Design the rear half of the bell-shaped lower cover of a white indoor reception robot, 600 a year. It encloses the battery, so it must meet UL 94 V-0. Measured from the robot's centre at floor level (y ahead, z up), it meets the front half at y = 0, and takes M3 screws that come through that half at y = 9, z = 78, 215, 400, 600 and 780 on each side; narrows from under 600 mm wide to 248 by 190 mm (both halves) at z = 883; clears tyres out to x = ±248 below z = 140, and castors sweeping 59 mm round (0, −186) and (±168, −126); and is held by M4 screws at x = ±30, on a bracket face at y = −200, z = 261, and on a 120 mm wide spine at y = −52, z = 894. It takes a flush hatch, 256 mm wide from z = 240 to 690, with two hooks at x = ±45 that reach about 7 mm up behind the opening's plain upper edge; through this opening the battery passes above z = 290; a charging block, 158 by 72 mm at z = 85; and flush windows of 164 by 12 mm at z = 149 and 34 by 12 mm at x = ±180, z = 50.

So large a curved cover with this many seats suits injection moulding, in flame-retardant ABS with a 4 mm wall. The tool opens straight back, so the sections lean in by 1.5 degrees.

Along each seam a rebate takes the front half's lip. Five tongues, 20 mm wide and 3 mm thick, reach 17 mm past the seam and are drilled for M3 inserts, so the screws pull the two skins flush.

Along its sides the hatch lies on a ledge that reaches 10 mm inside its outline, with a 0.6 mm gap round it. The sill below ends at z = 284, which leaves 6 mm under the passing battery. The sprue sits on this sill and is drilled out, where the hatch hides the mark.

At the top, a notch clears the spine, and a tab carries slots with 2 mm of vertical play each way, because a cover this tall shrinks and grows with warmth. Each window has a seat half a wall deep, with a small pocket for what is left of the pane's gate.

The part in FreeCAD (millimetres):

```python
"""Skirt rear."""

import math
import FreeCAD as App
import Part
from FreeCAD import Vector

SIDES = (-1, 1)
WIDE, REAR, FRONT = 1, 2, 3
SKIRT = (
    (32, 263, -280, 342, 2.25, 2.5), (75, 269, -284, 343, 2.25, 2.4), (140, 262, -274, 333, 2.2, 2.25),
    (235, 240, -243, 299, 2.15, 2.05), (355, 206, -207, 234, 2.15, 2.1), (470, 176, -175, 180, 2.2, 2.2),
    (570, 158, -152, 152, 2.3, 2.3), (690, 151, -136, 136, 2.3, 2.3), (780, 147, -125, 125, 2.3, 2.3),
    (835, 141, -115, 115, 2.25, 2.25), (865, 133, -105, 105, 2.2, 2.2), (883, 124, -95, 95, 2.1, 2.1))
SKIRT_WALL = 4
SHELL_DRAFT, DRAFT = 1.5, 0.7  # degrees
SLOPE = math.tan(math.radians(DRAFT))
SHUT_OFF = 6  # so many times the draft, 4 degrees, on edges along which cavity and core shut on each other
PANE_GAP = 0.25
PANE_GATE = 2.5
CORNER_GATE = 1
GATE_RELIEF = 0.8  # room over a pane's upper edge for what is left of its gate
LIP, SEAM, BOND = 2, 0.6, 0.1  # height of the rims' lips, gap round a cover, glue line
CLEAR = {3: 3.4, 4: 4.5, 5: 5.5, 6: 6.6, 8: 9}  # clearance holes by thread
WELL, WELL_FLOOR = {3: 6.5, 4: 8}, 2.5
SEAM_ZS, SEAM_Y, TONGUE = (78, 215, 400, 600, 780), 9, (20, 17, 3)  # screws along the skirt's seams; their tongues' width, reach and thickness
SKIRT_LIPS = [(low + 14, high - 14) for low, high in zip(SEAM_ZS, (*SEAM_ZS[1:], 874))]  # between the tongues
TAB_PLAY = 2  # each way in the skirt's top slots, for shrinkage and warmth
SKIRT_TOP_SCREWS = [(s * 30, 894) for s in SIDES]
HATCH_HALF, HATCH_Z, HATCH_R = 128, (240, 690), 118
HATCH_LEDGE = 10
HATCH_SILL = 284
SPRUE_Z = 276
SPRUE_HOLE = 10
SILL_SCREWS, UPRIGHT_Y = [(s * 30, 261) for s in SIDES], -200
BROW_Z, BROW, BROW_R, BROW_Y = 145, (178, 36), 290, -283
SLOT_Z, SLOT = 149, (164, 12)
BLOCK_Z = 85
BLOCK = (158, 72)
CORNER_X, CORNER_Z, CORNER = 180, 50, (34, 12)
SPINE_HALF = 60
SPINE_Y = 52


def running(steps):
    """The running total of steps, from 0."""
    run = [0]
    for step in steps:
        run.append(run[-1] + step)
    return run


def fair(rows, count=361):
    """Many rows at even steps, on the smooth curve through the given ones."""
    steps = [math.dist(a[:4], b[:4]) for a, b in zip(rows, rows[1:])]
    rates = [[(v - u) / h for u, v in zip(a, b)] for a, b, h in zip(rows, rows[1:], steps)]
    slopes = [*rates, rates[-1]]
    for _ in range(20):
        for k, (g, h) in enumerate(zip(steps, steps[1:]), 1):
            slopes[k] = [(h * (3 * p - a) + g * (3 * q - b)) / (2 * (g + h))
                         for p, q, a, b in zip(rates[k - 1], rates[k], slopes[k - 1], slopes[k + 1])]
        slopes[0], slopes[-1] = ([(3 * p - a) / 2 for p, a in zip(rates[end], slopes[near])]
                                 for end, near in ((0, 1), (-1, -2)))
    run, out = running(steps), []
    for i in range(count):
        s = i * run[-1] / (count - 1)
        k = min(sum(r <= s for r in run), len(steps)) - 1
        t, h = (s - run[k]) / steps[k], steps[k]
        out.append(tuple((1 - t) ** 2 * ((1 + 2 * t) * a + t * h * p) + t * t * ((3 - 2 * t) * b + (t - 1) * h * q)
                         for a, b, p, q in zip(rows[k], rows[k + 1], slopes[k], slopes[k + 1])))
    return out


FINE = fair(SKIRT)


def value_at(curve, z):
    """The value of a curve of (z, value) at z."""
    k = min(max(sum(point[0] < z for point in curve), 1), len(curve) - 1)
    (z0, v0), (z1, v1) = curve[k - 1], curve[k]
    return v0 + (v1 - v0) * (z - z0) / (z1 - z0)


def contour(column, wall=0):
    """One column of the skirt as a curve of (z, value), set in square to itself by wall."""
    inward = wall * {WIDE: -1, REAR: 1, FRONT: -1}.get(column, 0)
    slants = [math.atan2(b[column] - a[column], b[0] - a[0]) for a, b in zip([FINE[0], *FINE], [*FINE[1:], FINE[-1]])]
    return [(r[0] - inward * math.sin(a), r[column] + inward * math.cos(a)) for r, a in zip(FINE, slants)]


def spline(points, first, last):
    """The cubic spline through points at parameters 0, 1, 2..., with its derivatives at both ends."""
    count = len(points)
    slopes = [first, *[Vector(0, 0, 0)] * (count - 2), last]
    for _ in range(40):
        for k in range(1, count - 1):
            slopes[k] = ((points[k + 1] - points[k - 1]) * 3 - slopes[k - 1] - slopes[k + 1]) * 0.25
    poles = [points[0], points[0] + first * (1 / 3)]
    for k in range(1, count - 1):
        poles.append(points[k] * 2 - points[k + 1] + (slopes[k] * 2 + slopes[k + 1]) * (1 / 3))
    poles += [points[-1] - last * (1 / 3), points[-1]]
    curve = Part.BSplineCurve()
    curve.buildFromPolesMultsKnots(poles, [4, *[1] * (count - 2), 4], [float(k) for k in range(count)], False, 3)
    return curve


def arch(z, half, base, crown, n, slope):
    """Half a section: 2 * half wide at y = base, rising to y = crown, and leaning in by slope."""
    high = crown - base
    lean, turns = min(slope * abs(high), 0.6 * half), [k * math.pi / 200 for k in range(201)]
    rise = [0, *(math.sin(t) ** (2 / n) for t in turns[1:-1]), 0]
    fine = [((half - lean * r) * math.copysign(abs(math.cos(t)) ** (2 / n), math.cos(t)), base + high * r) for t, r in zip(turns, rise)]
    run = running(math.dist(a, b) for a, b in zip(fine, fine[1:]))
    across, up = (list(zip(run, values)) for values in zip(*fine))
    points = [Vector(value_at(across, run[-1] * k / 12), value_at(up, run[-1] * k / 12), z) for k in range(13)]
    first, last = (Vector(-lean, way * high, 0).normalize() * (run[-1] / 12) for way in (1, -1))
    return Part.Wire([spline(points, first, last).toShape(), Part.LineSegment(points[-1], points[0]).toShape()])


def skin(side, wall=0):
    """The half of the skirt toward side (+1 or -1 along y), set in by wall. It runs a little past its parting and its open end."""
    curves = [contour(column, wall) for column in (WIDE, *((REAR, REAR + 2) if side < 0 else (FRONT, FRONT + 2)))]
    heights = [z for z, _ in curves[0][::18]]
    low, high = SKIRT[0][0] - wall / 5, SKIRT[-1][0] - wall
    base = -side * (0.4 + wall / 5)
    sections = []
    for h in heights:
        t = (h - heights[0]) / (heights[-1] - heights[0])
        z = low + t * (high - low)
        half, crown, n = (value_at(curve, z) for curve in curves)
        section = arch(z, half, base, crown, n, math.tan(math.radians(SHELL_DRAFT)))
        sections.append(section.rotated(Vector(0, base, z), Vector(1, 0, 0), -side * DRAFT * t ** 3))
    return Part.makeLoft(sections, True, False, False, 8)


def lip_rebates():
    """The rebates along both rims for the lips of the front half, between the heights of each span."""
    out, into, high, over = SKIRT_WALL / 2 - 0.15, SKIRT_WALL + 1, LIP + 0.2, 1
    outer, inner = contour(WIDE, out), contour(WIDE, into)
    strips = []
    for z0, z1 in SKIRT_LIPS:
        heights = [z0 - over + (z1 - z0 + 2 * over) * k / 20 for k in range(21)]
        for hand in SIDES:
            a, b = ([Vector(hand * value_at(curve, z), 0.3, z) for z in heights] for curve in (outer, inner))
            there, back = Part.BSplineCurve(), Part.BSplineCurve()
            there.interpolate(a)
            back.interpolate(b[::-1])
            rim = Part.Wire([there.toShape(), Part.LineSegment(a[-1], b[-1]).toShape(),
                             back.toShape(), Part.LineSegment(b[0], a[0]).toShape()])
            strips.append(Part.Face(rim).extrude(Vector(0, -high - 0.3, 0)))
    return strips


def peg(x, z, y0, y1, d, draft=0):
    """A round along y, d across at y0. Toward y1 it opens (draft 1) or narrows (draft -1)."""
    at, way, long = Vector(x, y0, z), Vector(0, y1 - y0, 0), abs(y1 - y0)
    if draft:
        return Part.makeCone(d / 2, d / 2 + draft * SLOPE * long, long, at, way)
    return Part.makeCylinder(d / 2, long, at, way)


def rounded(x, y, z, wide, high, r, grow=0, low_r=None):
    """A rectangle with round corners, square to y. low_r: the radius of the lower corners, if it is another."""
    low_r = r if low_r is None else low_r
    arcs = []
    for k, (right, up, radius) in enumerate(((1, 1, r), (-1, 1, r), (-1, -1, low_r), (1, -1, low_r))):
        cx, cz = x + right * (wide / 2 - radius), z + up * (high / 2 - radius)
        turns = [(2 * k + j) * math.pi / 4 for j in range(3)]
        arcs.append([Vector(cx + (radius + grow) * math.cos(t), y, cz + (radius + grow) * math.sin(t)) for t in turns])
    edges = []
    for arc, after in zip(arcs, arcs[1:] + arcs[:1]):
        edges += [Part.Arc(*arc).toShape(), Part.LineSegment(arc[-1], after[0]).toShape()]
    return Part.Wire(edges)


def prism(x, z, wide, high, r, y0, y1, grow=0, draft=0):
    """A rounded rectangle drawn out along y from y0, with draft as for a peg."""
    near = rounded(x, y0, z, wide, high, r, grow)
    if not draft:
        return Part.Face(near).extrude(Vector(0, y1 - y0, 0))
    far = rounded(x, y1, z, wide, high, r, grow + draft * SLOPE * abs(y1 - y0))
    return Part.makeLoft([near, far], True, True)


def eased(room, r):
    """A room whose top face runs into its curved walls with a radius"""
    top = max(room.Faces, key=lambda face: face.CenterOfMass.z)
    return room.makeFillet(r, [e for e in top.Edges if not isinstance(e.Curve, Part.Line)])


def wells(spots, y, side, size):
    """Screw wells from the outside, down to a floor that lies on y."""
    floor = y + side * WELL_FLOOR
    return [peg(x, z, floor, y + side * 110, WELL[size], 1).fuse(peg(x, z, y, floor, CLEAR[size])) for x, z in spots]


def skirt_body(wall):
    """The rear half of the skirt with its brow, set in by wall."""
    brow = prism(0, BROW_Z, *BROW, 9, BROW_Y - 1, BROW_Y + 60, -wall, 1)
    brow = brow.common(Part.makeCylinder(BROW_R - wall, 2 * BROW_Z, Vector(0, BROW_Y + BROW_R, 0)))
    return skin(-1, wall).fuse(brow).removeSplitter()


def hatch_outline(grow):
    low, high = HATCH_Z
    outline = rounded(0, -30, (low + high) / 2, 2 * HATCH_HALF, high - low, 12, grow, HATCH_R)
    return Part.Face(outline).extrude(Vector(0, -270, 0))


def seam_plane(hand, z):
    """A point on the outside of the front skirt at a seam screw, and the way outward."""
    curves = [contour(column) for column in (WIDE, FRONT, FRONT + 2)]

    def skin_point(y, height):
        half, crown, n = (value_at(curve, height) for curve in curves)
        return Vector(hand * (half - y * math.tan(math.radians(SHELL_DRAFT))) * (1 - (y / crown) ** n) ** (1 / n), y, height)

    along, up = skin_point(SEAM_Y + 1, z) - skin_point(SEAM_Y - 1, z), skin_point(SEAM_Y, z + 1) - skin_point(SEAM_Y, z - 1)
    return skin_point(SEAM_Y, z), (along.cross(up) * hand).normalize()


SEAM_PLANES = [seam_plane(hand, z) for hand in SIDES for z in SEAM_ZS]
TONGUE_FACE = SKIRT_WALL / 2 + BOND
TONGUE_BACK = TONGUE_FACE + TONGUE[2]


def seam_holes(d):
    return [Part.makeCylinder(d / 2, TONGUE_BACK + 2, point - out * (TONGUE_BACK + 1), out) for point, out in SEAM_PLANES]


def seam_tongues(side, inset):
    """The tongues by which the rear skirt reaches into recesses of the front one, as far as they lie in one half, set in from its skin"""
    (wide, reach, _), tongues = TONGUE, []
    half = skin(side, inset)
    for point, out in SEAM_PLANES:
        middle, lean = point + out * (15 - TONGUE_BACK), math.degrees(math.atan(out.z / out.x))
        tongue = prism(middle.x, middle.z, 30, wide, 1, reach, -90, draft=1)
        tongue = tongue.rotated(Vector(middle.x, 0, middle.z), Vector(0, -1, 0), lean)
        tongues.append(tongue.common(half))
    return tongues


def make_skirt_rear():
    rear = Part.makeBox(800, 500, 1200, Vector(-400, -500, -100))
    shell = skirt_body(0).cut(eased(skirt_body(SKIRT_WALL), SKIRT_WALL / 2)).common(rear)
    shell = shell.cut(lip_rebates())
    shell = shell.fuse([root.common(rear) for root in seam_tongues(-1, SKIRT_WALL / 4)]).removeSplitter()
    shell = shell.fuse(seam_tongues(1, TONGUE_FACE)).removeSplitter()

    # The notch for the spine, and the slotted tab that is screwed to it
    shell = shell.cut(prism(0, SKIRT[-1][0], 2 * SPINE_HALF + 4, 48, 2, -SPINE_Y, 5, draft=SHUT_OFF))
    tab = prism(0, SKIRT_TOP_SCREWS[0][1] - 2, 84, 24, 1, -SPINE_Y, -SPINE_Y - WELL_FLOOR)
    shell = shell.fuse(tab).removeSplitter()
    shell = shell.cut([prism(x, z, CLEAR[4], CLEAR[4] + 2 * TAB_PLAY, 2.2, 0, -60) for x, z in SKIRT_TOP_SCREWS])

    # Ledge and sill on which the hatch lies
    ends = [(y, HATCH_Z[1] - 25 - SHUT_OFF * SLOPE * (y + 70)) for y in (0, -400)]
    below = Part.makePolygon([Vector(-300, y, z) for y, z in ((-400, 0), (0, 0), *ends, (-400, 0))])
    ledge = hatch_outline(3).common(Part.Face(below).extrude(Vector(600, 0, 0)))
    ledge = ledge.common(skin(-1, SKIRT_WALL / 2)).cut(skin(-1, SKIRT_WALL + 2.8))
    shell = shell.fuse(ledge).removeSplitter()
    shell = shell.cut(hatch_outline(SEAM).cut(skin(-1, SKIRT_WALL + 0.2)))
    above = Part.makeBox(600, 500, 600, Vector(-300, -400, HATCH_SILL))
    shell = shell.cut(hatch_outline(-HATCH_LEDGE).common(above))
    room = skin(-1, SKIRT_WALL + 1.5)
    bosses = [peg(x, z, UPRIGHT_Y, UPRIGHT_Y - 100, WELL[4] + 3.4, 1).common(room) for x, z in SILL_SCREWS]
    shell = shell.fuse(bosses).removeSplitter()
    shell = shell.cut(wells(SILL_SCREWS, UPRIGHT_Y, -1, 4))

    # the sprue is drilled out of the sill, and the tongues are drilled for their inserts
    shell = shell.cut([peg(0, SPRUE_Z, -200, -260, SPRUE_HOLE), *seam_holes(4)])

    # Docking slot, corner sensor windows, and the opening for the charging block
    bed = skirt_body(SKIRT_WALL / 2 + BOND)
    panes = [(0, SLOT_Z, SLOT, -255, PANE_GATE), *((hand * CORNER_X, CORNER_Z, CORNER, -180, CORNER_GATE) for hand in SIDES)]
    for x, z, size, y, gate in panes:
        # The recess for a pane, with a pocket for its gate in the middle of the upper edge
        pocket = prism(x, z + size[1] / 2, gate + 2.5, 2 * GATE_RELIEF, 0.4, y, -300)
        seat = prism(x, z, *size, 5.5, y, -300, PANE_GAP).fuse(pocket).cut(bed)
        shell = shell.cut(seat)
        shell = shell.cut(prism(x, z, *size, 5.5, y, -300, -2))
    shell = shell.cut(prism(0, BLOCK_Z, *BLOCK, 5, -250, -300, SEAM + 0.3))
    return shell.removeSplitter()


result = make_skirt_rear()
Part.show(result)
```
